- The horizontal plate of a gantry carriage, which hangs the carriage on its top guide rail.
- Datum: x from the carriage's middle, y backward from the upright plate that its front edge joins.
- Below: two guide blocks, 70 wide, at x ±230, y 106, with M8 screws on a 50 square. They carry 11.8 kN down and about 18 kN forward.
- Above: a drive at x -405, y 225, on a flange with four M12 on a 140 square, whose pinion, 96 across, passes down through the plate; an air tank with M8 feet at x ±200, y 386 and 646; upright cheeks at x ±305, up to y 396.
- Three M12 x 1 switches: x ±130, y 216, and x -130, y 296. One M6 earth screw.
- Two screws near x 0, y 471 must be reached from above, and cables rise behind y 396.
- 40 a year.

One plate holds both the guide blocks and the drive, so pinion and rail keep their distance. It is S355, 15 thick, laser cut. At the front edge 11.8 kN x 106 mm gives 52 MPa over 640 of width, even without the cheeks.

A wing reaches out to x -505 for the drive, with a 110 hole that lets the pinion through and four M12 threads. The drive is centred in its own flange, which shifts on the plate to set the backlash. At the back two prongs, 50 wide, carry the tank's feet to y 666. The gap between them leaves the lower screws in reach and lets the cables up; a full plate would cover both.

Welding distorts the plate, so the block seat is milled after stress relief, 1 deep from y 61 to 141. The step at y 141 lies behind the blocks, to bear on them as the load pulls the carriage forward and to spare the screws the 18 kN. Alone it would fail in this: it is only 1 high, no more than the blocks' edge chamfer, where guides of this size want a shoulder of about 6, so only the screws' grip would hold. A bar behind each block, 80 x 20 x 5 when finished, is therefore welded underneath along its back and ends before stress relief and milled at y 141 together with the step, which makes the shoulder 6 high. Half of the 18 kN puts 25 MPa on each bar's 120 of weld, with a throat of 3. The remaining holes are drilled in the same stage.

The model, in build123d:

```python
"""Deck."""

from build123d import *

SIDES = (-1, 1)
CLEAR = {4: 4.5, 5: 5.5, 6: 6.6, 8: 9, 10: 11, 12: 13.5, 16: 17.5, 20: 22}
ARM_FRONT = -440
BEAM = (220, 220, 10)
BEAM_Y = ARM_FRONT + BEAM[0] / 2
BEAM_BACK = BEAM_Y + BEAM[0] / 2
STRIP_T = 12
CAM_Y = -290
MARK_Y = BEAM_BACK + 10
GUIDE_35 = (34, 29, 55, 70, 112, 50, 12)
TOP_RAIL_Y = -400
X_RACK = (3, 880, 29, 9, 8, 9, range(125, 8294, 250))
X_PITCH_Y = -326
X_TEETH = 30
X_RADIUS = X_RACK[0] * X_TEETH / 2
CARRIAGE = (640, 730, 15)
SEAT_DEPTH, SEAT_ROOM = 1, 10  # the blocks' seats are milled after welding
CARRIAGE_BACK = ARM_FRONT - STRIP_T - GUIDE_35[2] + SEAT_DEPTH
DECK_T = 15
DECK_BACK = -110
WING = (-505, -190)
X_BLOCK_X = 230
SHOULDER = (80, 20, 5)  # a bar behind each block, welded on before the seat is milled
X_PINION = (-405, X_PITCH_Y + X_RADIUS)
SWITCH_X = (-130, 130)
RECEIVER_AT = (10, 3460)
RECEIVER_FEET = (400, 260)
FLANGE_SCREWS = 140
PILOT = 110  # as in the drive's flange; here it only lets the pinion through
DECK_EARTH = (265, -200)


def square(w, h=None, x=0, y=0):
    return [(x + a * w / 2, y + b * (h or w) / 2) for a in SIDES for b in SIDES]


def block(x0, x1, y0, y1, z0, z1, mode=Mode.ADD):
    with Locations(((x0 + x1) / 2, (y0 + y1) / 2, (z0 + z1) / 2)):
        Box(abs(x1 - x0), abs(y1 - y0), abs(z1 - z0), mode=mode)


def boss(d, z0, z1, spots=((0, 0),), mode=Mode.ADD):
    with Locations(*[(x, y, (z0 + z1) / 2) for x, y in spots]):
        Cylinder(d / 2, abs(z1 - z0), mode=mode)


def bore(d, z0, z1, spots=((0, 0),)):
    boss(d, z0, z1, spots, Mode.SUBTRACT)


def outline(points, t, r=0, plane=Plane.XY, mode=Mode.ADD):
    with BuildSketch(plane) as face:
        Polygon(*points, align=None)
        if r:
            fillet(face.vertices(), r)
    extrude(face.sketch, amount=t, dir=plane.z_dir, mode=mode)


X_BLOCK_SCREWS = [spot for s in SIDES for spot in square(GUIDE_35[5], x=s * X_BLOCK_X)]
X_SWITCHES = [(x, CAM_Y) for x in SWITCH_X] + [(SWITCH_X[0], MARK_Y)]
X_SWITCH_HOLES = [(x, y - CARRIAGE_BACK) for x, y in X_SWITCHES]
RECEIVER_HOLES = square(*RECEIVER_FEET, y=RECEIVER_AT[0] - CARRIAGE_BACK)
DECK_EDGE = TOP_RAIL_Y - CARRIAGE_BACK + GUIDE_35[3] / 2
DECK_SEAT = (WING[0], CARRIAGE[0] / 2, DECK_EDGE - GUIDE_35[3] - SEAT_ROOM, DECK_EDGE, 0, SEAT_DEPTH)

half, back, wing = CARRIAGE[0] / 2, DECK_BACK - CARRIAGE_BACK, WING[1] - CARRIAGE_BACK
prong, tip = RECEIVER_FEET[0] / 2, RECEIVER_AT[0] + RECEIVER_FEET[1] / 2 + 20 - CARRIAGE_BACK
x, y = X_PINION[0], X_PINION[1] - CARRIAGE_BACK
prongs = [spot for p in (prong, -prong) for spot in ((p + 25, back), (p + 25, tip), (p - 25, tip), (p - 25, back))]
with BuildPart() as piece:
    outline([(WING[0], 0), (half, 0), (half, back), *prongs, (-half, back), (-half, wing), (WING[0], wing)], DECK_T, 8)
    bore(PILOT, 0, DECK_T, [(x, y)])
    block(*DECK_SEAT, Mode.SUBTRACT)
    for s in SIDES:
        block(s * X_BLOCK_X - SHOULDER[0] / 2, s * X_BLOCK_X + SHOULDER[0] / 2, DECK_EDGE, DECK_EDGE + SHOULDER[1], -SHOULDER[2], 0)
    bore(12, 0, DECK_T, square(FLANGE_SCREWS, x=x, y=y))
    bore(CLEAR[8], 0, DECK_T, [(u, v + TOP_RAIL_Y - CARRIAGE_BACK) for u, v in X_BLOCK_SCREWS])
    bore(8, 0, DECK_T, RECEIVER_HOLES)
    bore(12, 0, DECK_T, X_SWITCH_HOLES)
    bore(6, 0, DECK_T, [(DECK_EARTH[0], DECK_EARTH[1] - CARRIAGE_BACK)])

result = piece.part
```
